A fork ahead of a drone's nose holds a tilting camera cradle, and this plate is its upper face. From the middle of the tilt axis (x sideways, y aft, mm) it is screwed with M3 to a rear web at (±34 and ±53, 129.5) and to posts at (±126, -30), (±126, 67.5), (±116.2, 77.1) and (±68.1, 125.2); upright sheets put 10 x 1.5 tabs through it at (±129.75, -14 and 50), lengthwise, and at (±100.8, 87.2) and (±78.2, 109.8), at 45°. The cradle swings through the plate's level, reaching x = 121 at the axis and sweeping 93 aft up to x = 85, 71 at x = 100 and 58 at x = 112, while the aircraft's front arm mounts' edges run at 45° through (0, 232). The cradle and its load weigh 14 N, and 30 plates are needed a year.

The plate works as one face of a box with the uprights below it, so thin sheet is enough: the load's moment at the rear web, 14 x 129.5 = 1.8 N m, becomes only about 60 N in the plate if the faces are 30 mm apart. I laser-cut it from 1.5 mm 6061 and anodise it.

The shape is a U, 274 mm wide and 178 mm long. Its side arms are 15 mm wide, with their inner edges at x = 122, 1 mm outside the cradle. Behind them the inner edge runs diagonally, about 3 mm clear of the cradle's sweep at the closest. The outer shoulders run at 45°, parallel to the front arm mounts and 20 mm from them.

The tab slots are 10.3 x 1.8 mm, so the tabs find each upright's place. Twelve 3.4 mm holes take the screws.

The model, in build123d:

```python
"""Yoke plate. Its origin is in the underside, on the centre line and 270 aft of the tilt axis; y points aft."""

from build123d import *

SHEET = 1.5
M3_CLEAR = 3.4
SIDES = (1, -1)
TILT_Y = -270
HOUSING_FRONT = -124
FLANGE_THICK = 5
SHAFT_NECK = (17, 3)
FLANGE_Y = HOUSING_FRONT - SHAFT_NECK[1] - FLANGE_THICK
DAMPER_SHEET = 3
GROMMET = (12, 8, 2.5)
BACK_WEB_Y = FLANGE_Y - DAMPER_SHEET - GROMMET[2]
BACK_WEB = 6
BACK_WEB_SCREWS = (34, 53)
YOKE_TIP = -307
YOKE_OUTLINE = [(62, -129), (137, -204), (137, YOKE_TIP), (122, YOKE_TIP), (122, -240), (113, -203), (66, -153)]
WEB_X = 129
YOKE_POST = (6, 8)
CORNER_WEB_AT = (90, -171)
CORNER_POSTS, SIDE_POSTS = (-34, 34), (-30, 67.5)  # along each web
TAB, TAB_PLAY = 10, 0.3
CORNER_TABS, SIDE_TABS = (-16, 16), (-14, 50)


def both_sides(half):
    return half + [(-x, y) for x, y in reversed(half)]


def pierce(points, d):
    with Locations(*points):
        Circle(d / 2, mode=Mode.SUBTRACT)


def rounded_outline(points, radius):
    with BuildSketch(mode=Mode.PRIVATE) as outline:
        Polygon(*points, align=None)
        fillet(outline.vertices(), radius)
    return outline.sketch


def at(x=0, y=0, z=0, way="+z"):
    """A place whose own z points the given way."""
    turn = {"+z": (0, 0, 0), "-z": (180, 0, 0), "+x": (0, 90, 0), "-x": (0, -90, 0), "+y": (-90, 0, 0), "-y": (90, 0, 0)}[way]
    return Location((x, y, z), turn)


def spun(angle):
    return Location((0, 0, 0), (0, 0, angle))


WEBS = [*[(at(s * CORNER_WEB_AT[0], CORNER_WEB_AT[1]) * spun(-s * 45) * at(way="-y"), -1, CORNER_POSTS, CORNER_TABS) for s in SIDES],
        *[(Location(Plane((x, TILT_Y, 0), x_dir=(0, 1, 0), z_dir=(1, 0, 0))), -s, SIDE_POSTS, SIDE_TABS) for s, x in zip(SIDES, (WEB_X, -WEB_X - SHEET))]]
POST_PLACES = [web * at(x, 0, SHEET / 2 + face * (SHEET + YOKE_POST[0]) / 2, "+y") * spun(90) for web, face, posts, _ in WEBS for x in posts]
BACK_WEB_HOLES = [s * x for x in BACK_WEB_SCREWS for s in SIDES]
YOKE_SCREWS = [(x, BACK_WEB_Y - BACK_WEB / 2) for x in BACK_WEB_HOLES] + [(post.position.X, post.position.Y) for post in POST_PLACES]


def yoke_outline():
    outline = rounded_outline(both_sides(YOKE_OUTLINE), 6)
    slots = [web * at(x, 0, SHEET / 2, "+y") for web, _, _, tabs in WEBS for x in tabs]
    with BuildSketch(mode=Mode.PRIVATE) as plate:
        add(outline)
        pierce(YOKE_SCREWS, M3_CLEAR)
        with Locations(*slots):
            Rectangle(TAB + TAB_PLAY, SHEET + TAB_PLAY, mode=Mode.SUBTRACT)
    return plate.sketch


outline = yoke_outline()
with BuildPart() as plate:
    extrude(outline, amount=SHEET)

result = plate.part
```
